An arc chute hangs beside the upper contact of our 12 kV cutout, and this part joins it to the contact's housing. Measure up and sideways from the M8 frame bolt.

On the housing side, two 4 mm rivets sit 22 mm up, 6 mm either side of centre. They pass through a flat contact strip, which is flat up to 32 mm. On the chute side, a steel flange takes two M4 screws in 4.1 mm holes, 31 mm to one side, at 6.5 and 24.5 mm up. Strip and flange present their faces in one plane.

The chute's aim matters. A blade is latched in its slot 90 mm above the middle of the screw pair, with 1 mm clear on each side.

A terminal covers the same plane up to 12 mm above the bolt and 16 mm either side. The flange starts to bend outward 40 mm to the side. Chute and bracket weigh about 0.4 kg. While the switch breaks load, 100 A passes through briefly. Outdoor use, 20,000 a year.

Since both neighbours lie in one plane, a flat plate is enough. It is 3 mm S235, blanked and pierced in one stroke of a compound die, then galvanised.

The shape is an L. A 16 mm high arm runs across the rivets, and a leg 20 mm wide and 30 high takes the screws. The corner between them is left out for the terminal, which it clears by 2 mm above and 3 mm beside. The leg ends 39 mm out, short of the flange's bend. The arm's 48 mm² carries the brief 100 A at about 2 A/mm².

The screw holes aim the chute. Over their 18 mm pitch, ordinary 4.5 mm holes in this plate alone would let it tilt 0.5/18 × 90 = 2.5 mm at the blade, more than the 1 mm available. At 4.1 mm this plate's share is 0.5 mm, and the flange's is as much. Together they use up the whole 1 mm, so the chute is centred on a gauge in the blade's place before its screws are tightened. These two holes are drilled after galvanising, because zinc would spoil such a close fit. The rivet holes are pierced at 4.4 mm, with room for the coating. Once galvanised they still leave the rivets about 0.2 mm of play. Over their 12 mm pitch, and 84 mm below the blade, the plate could be riveted on 0.2/12 × 84 = 1.4 mm out of aim, and the same play in the housing's own rivet holes can add as much again, 2.8 mm in all. It must therefore be riveted in a jig that holds the housing by its sides and the plate by its screw holes.

The part in build123d (millimetres):

```python
"""Carrier."""

from build123d import *

INSERT_T = 8
BOLT_Y = 65
HOOD_T = 2.5
STRIP_T = 1.5
HOOD_IN = -INSERT_T / 2
HOOD_OUT = HOOD_IN - HOOD_T
STRIP_OUT = HOOD_OUT - STRIP_T
RIVET_HOLE = 4.2
HOOD_RIVETS = [(22, -6), (22, 6)]
ZINC = 0.2
CHUTE_Z = 45
CHUTE = (-212, 96, CHUTE_Z)
PLATE_T = 3
FLANGE_SCREWS, FITTED_HOLE = [(-24.5, -14), (-6.5, -14)], 4.1  # a close fit, which keeps the chute near its aim until it is centred on the gauge


def outline(corners):
    """A face from its corners, (x, y) or (x, y, radius)."""
    with BuildSketch() as sketch:
        with BuildLine():
            FilletPolyline(*[c[:2] for c in corners], radius=[c[2] if len(c) > 2 else 0 for c in corners], close=True)
        make_face()
    return sketch.sketch


def prism(face, start, end, plane=Plane.XY, taper=0):
    with BuildPart() as part:
        with BuildSketch(plane.offset(start)):
            add(face)
        extrude(amount=end - start, taper=taper)
    return part.part


def pierce(places, d, plane=Plane.XY):
    """Holes right through the piece in hand."""
    with BuildSketch(plane) as holes:
        with Locations(*places):
            Circle(d / 2)
    extrude(holes.sketch, amount=100, both=True, mode=Mode.SUBTRACT)


CARRIER_SCREWS = [(CHUTE[1] - BOLT_Y + y, CHUTE_Z + z) for y, z in FLANGE_SCREWS]
machined = True

with BuildPart() as carrier:
    add(prism(outline([(14, -13, 3), (30, -13, 3), (30, 39, 3), (0, 39, 3), (0, 19, 3), (14, 19, 2)]), STRIP_OUT - PLATE_T, STRIP_OUT, Plane.YZ))
    pierce(HOOD_RIVETS, RIVET_HOLE + ZINC, Plane.YZ)
    if machined:
        pierce(CARRIER_SCREWS, FITTED_HOLE, Plane.YZ)

result = carrier.part
```
